This axle carries the wheel pair that tensions a robot's rubber track. It has to slide along the hull and then be locked, all from outside.

Zero is the hull's outer face, positive outward. The wall is 6 mm thick, with a lengthwise slot 25.5 mm high and 56.4 mm long with rounded ends; travel is 22 mm. Outside come a collar (0 to 23 mm), a 6205 bearing (25 mm bore, to 38), a spacer (to 104), a second 6205 (to 119) and an M24 locknut 28.7 mm high. Inside, an M8 jack screw runs parallel to the slot at −28 mm and pulls the axle.

Track pull is up to 2.8 kN at 71 mm. Mud outside, dry inside. 80 a year.

The nut can lock everything if the axle has a head inside the hull: tightening it clamps wall, collar and bearings together. The head is 46 mm across and overlaps the slot by 10 mm above and below.

The neck in the slot is 34 mm round with flats 25.1 mm apart, so the axle slides but cannot turn with the nut. It ends 0.5 mm inside the outer face, so the collar presses on the wall and not on the neck.

Bending is worst at the hull's face: 2.8 kN × 71 mm = 199 N m on 25 mm diameter, or 130 MPa. C45 carries that well. M24 is the largest common thread that passes the 25 mm bearings.

Inside, a 24 mm stub is cross-tapped M8 for the jack screw. The part is turned, its flats are milled, and it is zinc-plated.

CAD program (build123d, mm):

```python
"""Idler axle. z = 0 is the hull's side. It comes from inside, and its flats run in the slot. The nut outside clamps wall, collar and bearings against its head, so the track is set with the lid shut."""

from math import dist, radians, tan
from build123d import *

HULL_W = 500
SIDE_T = 6
WALL_X = HULL_W / 2
INNER_X = WALL_X - SIDE_T
PITCH = {2: 0.4, 3: 0.5, 4: 0.7, 5: 0.8, 6: 1, 8: 1.25, 10: 1.5, 12: 1.75, 20: 2.5, 24: 3}
RELIEF = {12: (9.4, 3), 20: (16.4, 4), 24: (19.6, 5)}  # thread reliefs: diameter, width
LOCKNUT = {3: (5.5, 2.4, 4), 4: (7, 3.2, 5), 6: (10, 5.2, 7), 8: (13, 6.8, 9.2), 12: (18, 10.8, 14.4), 20: (30, 18, 24), 24: (36, 21.5, 28.7)}
B6205 = (25, 52, 15)
EDGE, CENTRE_D, RELIEF_UNDER = 0.5, 4, 3  # lead-in chamfer; centre hole; how far a thread's relief runs under a bearing
SLIP = 0.02
TRACK_X = 321
IDLER_L = 100
IDLER_SINK = 2
COLLAR_T = 6
IDLER_NUT_AT = TRACK_X + IDLER_L / 2 - IDLER_SINK - WALL_X  # from the hull's side
NECK_D = 34
NECK_FLATS = 25.1
IDLER_HEAD_D = 46
IDLER_STUB_D = 24
JACK_X = INNER_X - 22
JACK_WALL = 12


def steps(start, *rows, inside=False):
    """(radius, z) points of a stepped shaft or bore. Each row: diameter, z where it ends, and the chamfers at its two ends."""
    points, way = [], 1 if inside else -1
    for d, end, *edges in rows:
        a, b = edges or (0, 0)
        points += [(d / 2 + way * a, start), (d / 2, start + a)] if a else [(d / 2, start)]
        points += [(d / 2, end - b), (d / 2 + way * b, end)] if b else [(d / 2, end)]
        start = end
    return points


def half(outer, inner=None):
    """Half section of a round piece in the XZ plane, from its outer and inner points, both with rising z."""
    points = outer + (inner or [(0, outer[0][1]), (0, outer[-1][1])])[::-1]
    points = [p for p, q in zip(points, points[1:] + points[:1]) if dist(p, q) > 1e-6]
    with BuildSketch(Plane.XZ) as section:
        Polygon(*points, align=None)
    return section.sketch


def centre(mouth, way):
    """Half section of a centre hole."""
    return half([(CENTRE_D / 2, mouth), (0, mouth + way * CENTRE_D / 2 / tan(radians(30)))])


def thread_end(m, shoulder, end):
    """Rows for steps(): a relief, then a thread that ends in a chamfer."""
    return (RELIEF[m][0], shoulder + RELIEF[m][1]), (m, end, 0, 0.7 * PITCH[m])


nut, jack = IDLER_NUT_AT, JACK_X - WALL_X
end = nut + LOCKNUT[24][2] + 2
with BuildPart() as axle:
    revolve(half(steps(jack - JACK_WALL, (IDLER_STUB_D, -SIDE_T - COLLAR_T, 1, 0), (IDLER_HEAD_D, -SIDE_T, EDGE, EDGE), (NECK_D, -EDGE, 0, EDGE),
                       (B6205[0] - SLIP, nut - RELIEF_UNDER, 0, EDGE), *thread_end(24, nut - RELIEF_UNDER, end))))
    revolve(centre(end, -1), mode=Mode.SUBTRACT)
    with BuildSketch(Plane.XY.offset(-SIDE_T)):
        Rectangle(IDLER_HEAD_D, IDLER_HEAD_D)
        Rectangle(IDLER_HEAD_D, NECK_FLATS, mode=Mode.SUBTRACT)
    extrude(amount=SIDE_T, mode=Mode.SUBTRACT)
    with Locations((0, 0, jack)):  # tapped M8 for the jack screw
        Cylinder(4, IDLER_HEAD_D, rotation=(0, 90, 0), mode=Mode.SUBTRACT)

result = axle.part
```
